This is the lower shell of a flooded battery pod, on which a 20 kg underwater drone also stands. In mm from the ground and the vehicle's middle, ahead positive: lids close it at height 57, on an outline 196 wide and 502 long, centred at 6. Inside, aluminium frames 190 wide have outer faces at -240 and 254, with M4 threads at height 40, 85 either side, and more in their flanks at height 48. Two 10 mm cables leave astern at height 31, 59 either side, in split grommets with an 18 mm neck, and stay when the shell comes off. Above them, and at the same places at the bow, tongues on the lids reach down to height 42, up to 20 wide. Four M5 bolts at ±225, 13 either side, with heads at height 53, are reached from below. Stacks of 50 x 108 ballast plates, 13.7 thick, hang at -138 and 142 on M4 screws 60 apart, sliding 6 each way. Two tool legs, 9.5 x 12, pass the floor at -23 and 27; an anode of 22 diameter at -45 must stay open to the sea. -10 to 50 °C; 300 a year.

The shell needs wells, bosses, tubes and feet in one skin, which a formed sheet can't give, so it is moulded in PC-ABS, 2.5 mm thick with 1° of draft on its walls.

Six feet hold the floor 4 mm off the ground. The ballast wells rise to 24 mm, so plates and screw heads hang about 8 mm clear. Bosses in their roofs take M4 inserts. Four tapered tubes, 10.4 mm in bore at the top, lead the M5 bolts to their holes.

Over 494 mm and 60 K, the plastic grows some 1.5 mm more than the aluminium. The shell is therefore screwed fast at the bow, and the holes in its stern wall are 7 mm for 6 mm bushes on which the wall can slide. The flank screws pass 6.5 mm holes under washers and are drawn to only 0.5 N m, so that the shell can creep there too. The cable slots are open to the rim, so the shell drops away past the cables.

Slots in the floor and four 6 mm holes low in the sides let water in and out. Inside corners have a 1.25 mm radius, but 0.8 mm in the feet and at the roots of tubes and bosses. The holes in ends and sides are drilled, which saves slides in the mould.

The model, in build123d:

```python
"""Pod tub."""

import math
from typing import NamedTuple
from build123d import *

SIDES = (1, -1)  # starboard, port
ENDS = (-1, 1)  # stern, bow
WALL = 2.5  # of all covers
CORNER, BOSS_ROOT = WALL / 2, 0.8  # radii in the covers' inside corners, and at the roots of their bosses
HULL_Z = 135
ANODE_R = 11
ANODE_Y = -45
POD_BOLT_X = 13
POD_BOLT_Y = 225
POD_HALF = 98
POD_Y = 6
POD_END = 251
POD_FLOOR_Z = 4
POD_SEAM_Z = 57
POD_CORNER = 4
POD_LUGS, POD_LUG_X = (-226, 18, 138), 86
POD_END_SCREW = (85, 40)
POD_CABLE_Z = 31
GROMMET_D = 18
POD_SIDE_SCREW_Z = 48
POD_SLIP, TUB_BUSH, GUIDE_R, GUIDE_TOP_Z = 1.5, (3, 6), 5.2, 37  # the tub is fast at the bow, and slides on two bushes at the stern
FRAME_T = 9.53
FRAME_Y = 247.6
CAN_X = 59
CAN_LENGTH = 290
LID_T = 8
CAN_FRONT_Y = POD_Y + FRAME_Y - FRAME_T - LID_T
CAN_REAR_Y = CAN_FRONT_Y - CAN_LENGTH
FRAME_YS = (POD_Y - FRAME_Y + POD_SLIP + FRAME_T / 2, CAN_REAR_Y - LID_T - FRAME_T / 2, POD_Y + FRAME_Y - FRAME_T / 2)
TRIM_YS = (-138, 142)
TRIM_SIZE = (50, 108, 2.28)
TRIM_SCREW_Y = 30
TRIM_SLIDE = 6
WELL_Z, WELL_ROOM, INSERT_R, INSERT_LENGTH = 24, 1.3, 2.5, 8  # the plates lie clear of the wells' corner radius
TOOL_Y = sum(TRIM_YS) / 2
TOOL_SPAN = 50
TOOL_LEG = 12
TOOL_LEGS = [(0, TOOL_Y + end * TOOL_SPAN / 2) for end in ENDS]
SIDE_DRAIN_D, SIDE_DRAIN_Z = 6, 13
UP, DOWN = (Align.CENTER, Align.CENTER, Align.MIN), (Align.CENTER, Align.CENTER, Align.MAX)
X, Y, Z = Vector(1, 0, 0), Vector(0, 1, 0), Vector(0, 0, 1)


def tan(angle):
    return math.tan(math.radians(angle))


def facing(at, way, toward=None):
    """A place whose z points along way, and whose x leans toward the other direction."""
    way = Vector(way).normalized()
    if toward is None:
        toward = Y if abs(way.X) > 0.9 else X
    return Plane(at, x_dir=toward - way * toward.dot(way), z_dir=way).location


def lengthwise(end, y, x=0, z=HULL_Z):
    """A place whose z points to the bow (1) or the stern (-1), with its y upward."""
    return facing((x, y, z), Y * end, X * -end)


def point(place, *at):
    return (place * Pos(*at)).position


def heading(place, *way):
    return point(place, *way) - place.position


class Bore(NamedTuple):
    """A drilled hole. tap: its thread; sink: its countersink; flat: a flat bottom; ream: a fit."""
    at: Vector
    along: Vector
    d: float
    depth: float
    tap: float = 0
    pitch: float = 0
    tap_depth: float = 0
    sink: float = 0
    flat: bool = False
    ream: bool = False


def drill(bores):
    """Cuts the holes in the part that is being built."""
    for bore in bores:
        with Locations(facing(bore.at, -bore.along)):
            Cylinder(bore.d / 2, bore.depth, align=DOWN, mode=Mode.SUBTRACT)
            if bore.tap:
                Cylinder(bore.tap / 2, bore.tap_depth, align=DOWN, mode=Mode.SUBTRACT)
            if bore.ream:
                with Locations((0, 0, -bore.depth)):
                    Cone(0, bore.d / 2, 0.3 * bore.d, align=DOWN, mode=Mode.SUBTRACT)
            if bore.sink:
                Cone(bore.d / 2, bore.sink / 2, (bore.sink - bore.d) / 2, align=DOWN, mode=Mode.SUBTRACT)


def outline(points, plane=Plane.XY, radius=0):
    with BuildSketch(plane) as sketch:
        with BuildLine():
            Polyline(*points, close=True)
        make_face()
        if radius:
            fillet(sketch.vertices(), radius)
    return sketch.sketch


def both_sides(half):
    return [*half, *((-x, y) for x, y in reversed(half))]


def level(edges, at, axis="Z"):
    """Those edges that lie wholly at one height, or at one place along another axis."""
    return edges.filter_by(lambda edge: all(abs(getattr(edge @ t, axis) - at) < 0.001 for t in (0, 0.3, 1)))


def slab(half_x, half_y, z, radius, at=(0, 0)):
    with BuildSketch(Plane.XY.offset(z)) as sketch:
        with Locations(at):
            RectangleRounded(2 * half_x, 2 * half_y, radius)
    return sketch.sketch


def tub_lean(z):
    """How far the tub's wall stands inside its rim at that height."""
    return (POD_SEAM_Z - z) * tan(1)


def tub_body(wall=0):
    floor = POD_FLOOR_Z + wall
    with BuildPart() as body:
        loft([slab(POD_HALF - wall - tub_lean(z), POD_END - wall - tub_lean(z), z, POD_CORNER - wall, (0, POD_Y)) for z in (floor, POD_SEAM_Z)])
        fillet(body.edges().group_by(Axis.Z)[0], CORNER if wall else 3)
        for at in ((s * POD_LUG_X, y) for s in SIDES for y in POD_LUGS):
            loft([slab(6 - wall + grow, 12 - wall + grow, z, 3.2 - wall + grow, at) for z, grow in ((wall, 0), (floor, 1.5))])
        if wall:
            fillet(level(body.edges(), wall), BOSS_ROOT)
        for y in TRIM_YS:  # wells for the trim plates
            loft([slab(TRIM_SIZE[0] / 2 + wall + grow, TRIM_SIZE[1] / 2 + TRIM_SLIDE + wall + grow, z, 3 + wall, (0, y)) for z, grow in ((0, WELL_ROOM + 0.8), (WELL_Z + wall, WELL_ROOM))],
                 mode=Mode.SUBTRACT)
            fillet(level(body.edges(Select.LAST), floor), CORNER + WALL - wall)
        fillet(level(body.edges(), WELL_Z + wall), CORNER + wall)
    return body.part


TUB_SIDE_SEATS = [facing((side * (POD_HALF - tub_lean(POD_SIDE_SCREW_Z + 3.5)), y, POD_SIDE_SCREW_Z), X * side) for y in (FRAME_YS[0] + 0.5, FRAME_YS[2] - 0.5) for side in SIDES]
TUB_BORES = [*(Bore(seat.position, heading(seat, -Z), 6.5, 5) for seat in TUB_SIDE_SEATS),
             *(Bore(Vector(s * POD_END_SCREW[0], POD_Y + e * POD_END, POD_END_SCREW[1]), Y * -e, d, 5) for e, d in zip(ENDS, (2 * TUB_BUSH[0] + 1, 5)) for s in SIDES),
             *(Bore(Vector(s * POD_HALF, y, SIDE_DRAIN_Z), X * -s, SIDE_DRAIN_D, 6) for y in POD_LUGS[1:] for s in SIDES), Bore(Vector(), Z, 9, 9)]
TRIM_SCREWS = [(0, y + end * TRIM_SCREW_Y) for y in TRIM_YS for end in ENDS]
POD_BOLTS = [(side * POD_BOLT_X, end * POD_BOLT_Y) for end in ENDS for side in SIDES]
TONGUE_Z = POD_CABLE_Z + GROMMET_D / 2 + 2.3


def tub_slots(end):
    """They take the lids' tongues, and at the stern the cables; they are open to the rim, so that the tub comes off while the cables stay."""
    half, floor = GROMMET_D / 2, 0 if end < 0 else TONGUE_Z - POD_CABLE_Z - 0.3
    with BuildPart() as slots:
        for side in SIDES:
            with BuildSketch(Plane(lengthwise(end, POD_Y + end * (POD_END - 2), side * CAN_X, POD_CABLE_Z))):
                add(outline(both_sides([(half + floor * tan(3.3), floor), (half + 1.5, POD_SEAM_Z - POD_CABLE_Z)])))
                if end < 0:
                    Circle(half)
            extrude(amount=4, both=True)
    return slots.part


def tub_room():
    """The room in the tub, less its pads, tubes and bosses."""
    floor, roof = POD_FLOOR_Z + WALL, WELL_Z + WALL
    with BuildPart() as room:
        add(tub_body(WALL))
        edge = [(FRAME_Y, 9), (FRAME_Y + 0.32, 45), (FRAME_Y + 2, 45), (FRAME_Y + 2, 9)]
        for side in SIDES:  # pads that bear on the bow frame
            extrude(outline([(POD_Y + y, z) for y, z in edge], Plane.YZ.offset(side * POD_END_SCREW[0])), 5, both=True, mode=Mode.SUBTRACT)
        with Locations(*((x, y, floor) for x, y in POD_BOLTS)):  # tubes that lead the pod's bolts in and out
            Cone(GUIDE_R + 2.2, GUIDE_R + 1.6, GUIDE_TOP_Z - floor, align=UP, mode=Mode.SUBTRACT)
        fillet(level(room.edges(Select.LAST), floor), BOSS_ROOT)
        with Locations(*((x, y, roof) for x, y in TRIM_SCREWS)):  # bosses for the trim screws' inserts
            Cone(INSERT_R + 2.4, INSERT_R + 2.2, INSERT_LENGTH - WALL, align=UP, mode=Mode.SUBTRACT)
        fillet(level(room.edges(Select.LAST), roof), BOSS_ROOT)
    return room.part


def tub_openings():
    """The holes that are moulded through the tub's floor."""
    with BuildPart() as openings:
        with Locations(*POD_BOLTS):
            Cone(GUIDE_R + 0.5, GUIDE_R, GUIDE_TOP_Z, align=UP)
        with Locations(*TRIM_SCREWS):
            Cylinder(INSERT_R, WELL_Z + INSERT_LENGTH, align=UP)
        with BuildSketch():  # drains, the wells' air holes, and the ways for the tool mount and to the anode
            with Locations(*((0, y) for y in (-237, 45, 65, 245))):
                SlotOverall(30, 6)
            with Locations(*TOOL_LEGS):
                RectangleRounded(FRAME_T + 2, TOOL_LEG + 2 * POD_SLIP, 1.5)
            with Locations(*((0, y + end * (TRIM_SIZE[1] / 2 + 2)) for y in TRIM_YS for end in ENDS)):
                SlotOverall(20, 4)
            with Locations((0, ANODE_Y)):
                Circle(ANODE_R + 1)
        extrude(amount=WELL_Z + WALL + 1)
    return openings.part


with BuildPart() as piece:
    add(tub_body())
    add(tub_room(), mode=Mode.SUBTRACT)
    add([tub_openings(), *map(tub_slots, ENDS)], mode=Mode.SUBTRACT)
    drill(TUB_BORES)

result = piece.part
```
